A suction pool cleaner is trimmed under water by a carrier that slides along its two drive tubes. This part is the carrier's right half; the left half meets it in the tubes' middle plane and stays on for good. From the point midway between the tubes: they are 32 mm in diameter, 25 above and 25 below, with 244 mm free between end fittings. The carrier needs about 160 g of buoyancy well above the tubes, and below them it holds a steel bar, 74 × 16 × 16, that must not rattle or rust. One O-ring on each tube, 31 × 2, keeps the carrier where a hand sets it. It must stay watertight through seasons of sun and chlorine. 40,000 a year.

ASA stands sun, is hardly heavier than water and welds well with ultrasound, so it suits a sealed float. Splitting the carrier in the middle plane opens every cavity to a plain two-plate mould.

The float is centred 82.5 mm above the datum and is 104 by 55 mm in side view, with a 2.2 mm wall. This half is 23.5 mm deep. A flange round its edge backs the weld. From the weld face stands a tongue, 1.2 mm wide and 1.5 high, round the float and again round the bar's pocket. Its sharp ridge, 0.4 mm high, melts first and seals both.

The sleeves are 43 mm long and bored 32.5 mm, so they slide freely. A groove in each leaves the O-ring 1.75 mm for its 2 mm cord, and that squeeze gives the friction. In the pocket, small crush ribs grip a full-size bar by 0.04 mm a side and centre it. A drawn bar may be 0.11 mm under size and lie loose between them, so it is bedded in polyurethane sealant, which fills the gaps between the ribs and stops it rattling. Ribs and a web tie sleeves and float together.

The model, in build123d:

```python
"""Bracket right. The origin lies midway between the tubes; x (or u) runs along them, z (or v) upward, and their free length is from x = 171 to 415."""

import functools
from build123d import *

WALL, DRAFT, LEAD_IN = 2.5, 1, 0.6
PLAY = 0.25  # above and below the ballast in its pocket
TUBE_D, TUBE_PITCH = 32, 50
CORE_DRAFT = 0.6
RIB_T, RIB_INSET, WEB_BLEND = 2.6, 0.25, 2.5
SLEEVE_U, SLEEVE_L, SLEEVE_R = 241, 43, 19.2
BRACKET_RIBS = (255.5, 265.5, 275.5)
FLOAT_U, FLOAT_V, FLOAT_L, FLOAT_H, FLOAT_W, FLOAT_KNEE, FLOAT_DROP = 286, 82.5, 104, 55, 47, 21, 17
FLOAT_ROWS = ((0, 1, 1), (0.3, 0.994, 0.962), (0.55, 0.983, 0.86), (0.75, 0.963, 0.7), (0.9, 0.93, 0.48), (0.975, 0.885, 0.27), (1, 0.83, 0.1))  # share of width, length, height
SEAM_PROUD, SEAM_T = 3.3, 3.2
HOUSING_U, HOUSING_TOP, HOUSING_LOW, HOUSING_RAKE, HOUSING_EDGES = 197, -43.5, -66.5, 6, (8, 4)
FLOAT_WALL = 2.2
TONGUE_W = 1.2
TONGUE_H = 1.5
SLEEVE_PLAY = 0.25
DIRECTOR = 0.4
ORING_GROOVE = 2.7
ORING_GLAND = 1.75
BALLAST_L = 74
BALLAST_W = 16
BALLAST_H = 16
BALLAST_RIB = 1.1
BALLAST_END = 0.8
BALLAST_CRUSH = 0.04
BOTH_TUBES = ((0, 0, TUBE_PITCH / 2), (0, 0, -TUBE_PITCH / 2))
TUBE_R = TUBE_D / 2
BALLAST_AT = (HOUSING_U + WALL + BALLAST_END + BALLAST_L / 2, 0, (HOUSING_TOP + HOUSING_LOW) / 2)
SLEEVE_MID = SLEEVE_U + SLEEVE_L / 2


def outline(corners, plane=Plane.XZ):
    """A flat face through corners (a, b) or (a, b, radius)."""
    with BuildSketch() as sketch:
        Polygon(*[corner[:2] for corner in corners], align=None)
        for a, b, radius in (corner for corner in corners if len(corner) == 3):
            fillet(sketch.vertices().sort_by_distance((a, b, 0))[0], radius)
    face = sketch.face()
    return plane * (face if face.normal_at().Z > 0 else -face)


def turned(corners, axis=Axis.Z):
    """A round body: corners are (r, z) about Z, or (u, r) about X."""
    with BuildPart() as body:
        revolve(outline(corners), axis)
    return body.part


def drafted(face, depth, draft=DRAFT, both=True):
    """A prism that narrows away from its face, which lies in a mould's parting."""
    parting = Plane(face)
    with BuildPart() as body:
        extrude(parting.to_local_coords(face), depth, taper=draft)
        mirror(about=Plane.XY)
        if not both:
            split(bisect_by=Plane.XY)
    return parting.from_local_coords(body.part)


def web(start, end, radius, thick=WALL):
    """The web between two round sleeves of that radius, which blends into both."""
    with BuildPart() as body:
        with BuildSketch(Plane.YZ.offset(start)) as section:
            with Locations((0, TUBE_PITCH / 2), (0, -TUBE_PITCH / 2)):
                Circle(radius - RIB_INSET)
            Rectangle(thick, TUBE_PITCH)
            fillet(section.vertices().filter_by(lambda corner: abs(corner.X) < thick), WEB_BLEND)
        extrude(amount=end - start)
    return body.part


def ribs(places, low, high, radius):
    """Cross ribs from v = low to high, which end just inside the radius of the round sleeves."""
    with BuildPart() as body:
        for u in places:
            add(drafted(outline([(u - RIB_T / 2, low), (u + RIB_T / 2, low), (u + RIB_T / 2, high), (u - RIB_T / 2, high)]), radius - RIB_INSET))
    return body.part


def float_side(length=FLOAT_L, height=FLOAT_H):
    """The float's side view about its middle, facing -y: its top drops from the knee to the front."""
    u, v, drop = length / 2, height / 2, FLOAT_DROP * height / FLOAT_H
    return outline([(-u, -v, 7), (u, -v, 8), (u, v - drop, 8), (FLOAT_KNEE, v, 60), (-u, v, 14)])


def float_half(wall):
    """The float's half on the -y side, so far inside its skin."""
    side, shrink_u, shrink_v = float_side(), 1 - 2 * wall / FLOAT_L, 1 - 2 * wall / FLOAT_H
    with BuildPart() as body:
        loft([Pos(FLOAT_U, -y * (FLOAT_W / 2 - wall), FLOAT_V) * side.transform_geometry(Matrix([[u * shrink_u, 0, 0, 0], [0, 1, 0, 0], [0, 0, v * shrink_v, 0]])) for y, u, v in FLOAT_ROWS])
    return body.part


def float_line(grow):
    """The float's side view, grown on all sides."""
    flat = Plane.XZ.to_local_coords(float_side())
    return Pos(FLOAT_U, 0, FLOAT_V) * (Plane.XZ * Face(flat.outer_wire().offset_2d(grow)))


def float_band(inner, outer):
    """A band round the float's side view, from inner to outer beyond it."""
    return Face(float_line(outer).outer_wire(), [float_line(inner).outer_wire()])


def ballast_room(grow=0.0):
    """The side view of the ballast's pocket."""
    u, v = BALLAST_L / 2 + BALLAST_END + grow, BALLAST_H / 2 + PLAY + grow
    rake = BALLAST_H * HOUSING_RAKE / (-TUBE_PITCH / 2 - HOUSING_LOW)
    return Pos(BALLAST_AT) * outline([(-u, -v), (u, -v), (u + rake, v), (-u, v)])


@functools.cache
def bracket_skin():
    """The outside of the half on the -y side: float, two half sleeves and the weight housing."""
    front, low = SLEEVE_U + SLEEVE_L, -TUBE_PITCH / 2
    flat = SLEEVE_R - 0.1
    with BuildPart() as housing:
        side = [(HOUSING_U, HOUSING_LOW), (front - HOUSING_RAKE, HOUSING_LOW), (front - 0.1, low), (SLEEVE_U + 0.1, low), (SLEEVE_U + 0.1, HOUSING_TOP), (HOUSING_U, HOUSING_TOP)]
        add(drafted(outline(side), flat))
        outer = [edge for face in housing.faces().filter_by(Axis.Y) for edge in face.edges()]
        fillet([edge for edge in outer if abs(edge.center().Z - HOUSING_LOW) < 1], HOUSING_EDGES[1])
        with BuildPart(mode=Mode.SUBTRACT):
            with Locations((SLEEVE_U + 0.45, 0, HOUSING_TOP + 1)):
                Box(SLEEVE_L + 2, 2 * SLEEVE_R + 2, HOUSING_EDGES[0] + 2, align=(Align.MAX, Align.CENTER, Align.MAX))
            wide, shoulder = flat - 0.02, (HOUSING_TOP - 0.4, HOUSING_EDGES[0])
            crown = [(0, HOUSING_TOP - 0.05), (wide, *shoulder), (wide, HOUSING_LOW), (-wide, HOUSING_LOW), (-wide, *shoulder)]
            extrude(outline(crown, Plane.YZ), front, mode=Mode.SUBTRACT)
    with BuildPart() as sleeves:
        with Locations(*BOTH_TUBES):
            add(turned([(SLEEVE_U, 0), (SLEEVE_U + 0.7, SLEEVE_R, 0.8), (front - 0.7, SLEEVE_R + 0.05, 0.8), (front, 0)], Axis.X))
    with BuildPart() as half:
        add(housing.part)
        add(sleeves.part)
        add(ribs(BRACKET_RIBS, low, FLOAT_V - FLOAT_H / 6, SLEEVE_R))
        with Locations((0, 0, 0), (0, 0, TUBE_PITCH)):
            add(web(SLEEVE_U + WALL, front - WALL, SLEEVE_R, 2 * FLOAT_WALL))
        extrude(float_band(-1, SEAM_PROUD), SEAM_T, dir=(0, -1, 0))
        split(bisect_by=Plane.XZ)
        add(float_half(0))
    return half.part


@functools.cache
def bracket_rooms():
    """The float's air, the sleeves' bores and the ballast's pocket in the half on the -y side."""
    front, low, bore = SLEEVE_U + SLEEVE_L, -TUBE_PITCH / 2, TUBE_R + SLEEVE_PLAY
    groove_r, groove = TUBE_R + ORING_GLAND, ORING_GROOVE / 2
    with BuildPart() as pocket:
        add(drafted(ballast_room(), SLEEVE_R - 3, CORE_DRAFT))
        fillet([edge for edge in pocket.edges().filter_by(Axis.X) if abs(edge.center().Y) > 1 and edge.center().Z > BALLAST_AT[2]], 2.5)

        # Crush ribs grip the ballast's sides, and its ends away from the seam
        tip, end = BALLAST_CRUSH - BALLAST_W / 2, BALLAST_L / 2 - BALLAST_CRUSH
        rib = outline([(-BALLAST_RIB / 2, tip), (BALLAST_RIB / 2, tip), (BALLAST_RIB / 2 + 0.2, -SLEEVE_R), (-BALLAST_RIB / 2 - 0.2, -SLEEVE_R)], Plane.XY)
        for k in (-1, 0, 1):
            extrude(Pos(BALLAST_AT) * Pos(k * BALLAST_L / 3.5, 0, 0) * rib, BALLAST_H, both=True, mode=Mode.SUBTRACT)
        for side in (-1, 1):
            nose = [(end + HOUSING_RAKE, -1), (end + BALLAST_END, -1), (end + 0.04, -BALLAST_W / 4), (end - 0.11, -SLEEVE_R), (end + HOUSING_RAKE, -SLEEVE_R)]
            extrude(Pos(BALLAST_AT) * outline([(side * u, y) for u, y in nose], Plane.XY), BALLAST_RIB / 2, both=True, mode=Mode.SUBTRACT)
    with BuildPart() as rooms:
        with Locations(*BOTH_TUBES):
            add(turned([(SLEEVE_U - 1, 0), (SLEEVE_U, bore + 2 * LEAD_IN), (SLEEVE_U + 2 * LEAD_IN, bore),
                        (SLEEVE_MID - groove - 0.1, bore), (SLEEVE_MID - groove + 0.1, groove_r), (SLEEVE_MID + groove - 0.1, groove_r), (SLEEVE_MID + groove + 0.1, bore),
                        (front - 2 * LEAD_IN, bore), (front, bore + 2 * LEAD_IN), (front + 1, 0)], Axis.X))
        top, bottom, land = low - TUBE_R / 2.5, HOUSING_TOP - 0.8, groove + 1.3  # pockets under the lower tube keep the walls even
        for a, b, c in ((SLEEVE_U + WALL, SLEEVE_MID - land, SLEEVE_MID - land), (SLEEVE_MID + land, front - 3.5, front - 5.3)):
            add(drafted(outline([(a, top), (a, bottom, 1), (c, bottom, 1), (b, top)]), SLEEVE_R - WALL))
        add(pocket.part)
        split(bisect_by=Plane.XZ)
        add(float_half(FLOAT_WALL))
    return rooms.part


def seam_tongues(gap):
    """What stands proud of the one half's weld face, round the float and round the ballast, grown by gap for the other's groove."""
    with BuildPart() as tongues:
        extrude(float_band(-gap, TONGUE_W + gap), TONGUE_H, dir=(0, 1, 0))
        extrude(ballast_room(TONGUE_W + gap), TONGUE_H, dir=(0, 1, 0))
        extrude(ballast_room(-gap), TONGUE_H, dir=(0, 1, 0), mode=Mode.SUBTRACT)
    return tongues.part


def energy_directors():
    """A sharp ridge on either tongue, which the ultrasonic weld melts into the groove's floor."""
    middle, foot, crest = TONGUE_W / 2, DIRECTOR, DIRECTOR / 4
    low, high = Pos(0, TONGUE_H, 0), Pos(0, TONGUE_H + DIRECTOR, 0)
    with BuildPart() as ridges:
        for line in (float_line, ballast_room):
            loft([low * line(middle + foot), high * line(middle + crest)], ruled=True)
            loft([low * line(middle - foot), high * line(middle - crest)], ruled=True, mode=Mode.SUBTRACT)
    return ridges.part


with BuildPart() as half:
    add(bracket_skin())
    add(bracket_rooms(), mode=Mode.SUBTRACT)
    add(seam_tongues(0))
    add(energy_directors())

result = half.part
```
